This is the sliding lower leg of a forearm crutch, used in pairs with a walking exoskeleton. Distances are down from the grip. The upper tube has a 19.6 mm bore and ends at 570 mm. Its nine cross holes run from 325 to 525 mm, 25 mm apart, and a 6 mm double snap button locks the leg in any of them. The crutch must measure 850 mm from grip to floor at the first hole and 1,050 mm at the last. A bought rubber tip for 19 mm tube goes on the bottom and adds 14 mm below the tube's end. Half the weight of wearer and robot, 598 N, can rest on one crutch. Production needs 100 a year.

The rubber tip fixes the outside at 19 mm, which leaves 0.6 mm of play in the upper tube. The wall is mine to choose, and buckling is the check. With 1.5 mm of 6061, a pinned strut as long as 1,000 mm would buckle near 2,170 N, over three times the load. The snap button bears on the two walls with 598 / (2 x 6 x 1.5) = 33 MPa.

The cross hole's height follows from the longest setting: 1,050 - 14 - 525 = 511 mm above the lower end. I let the tube run on 59 mm past the hole, 570 mm in all. At full length 104 mm then stays inside the upper tube and keeps the crutch straight.

It is stock tube, sawn to length. One 6.1 mm hole is drilled through both walls in a jig, so the button's two ends line up. Anodising protects the sliding surface.

CAD program (OpenSCAD, mm):

```openscad
// Lower tube, drawn in place with the crutch set to 1,000 mm.
//
// Z points up from the grip, so distances down from it are negative here.

$fn = 96;

CRUTCH_L = 1000;
LOWER_TUBE = [19, 1.5];
LOWER_L = 570;
SLEEVE_OD = 30;
PIN_AT = -475;
PIN_D = 6;
TIP_FLOOR = 14;

module cross_hole(z, diameter) {
    translate([0, 0, z])
        rotate([0, 90, 0])
            cylinder(d = diameter, h = 2 * SLEEVE_OD, center = true);
}

module tube(size, z0, z1) {
    translate([0, 0, z0])
        linear_extrude(height = z1 - z0)
            difference() {
                circle(d = size[0]);
                circle(d = size[0] - 2 * size[1]);
            }
}

module lower_tube() {
    difference() {
        tube(LOWER_TUBE, TIP_FLOOR - CRUTCH_L, TIP_FLOOR - CRUTCH_L + LOWER_L);
        cross_hole(PIN_AT, PIN_D + 0.1);
    }
}

lower_tube();
```
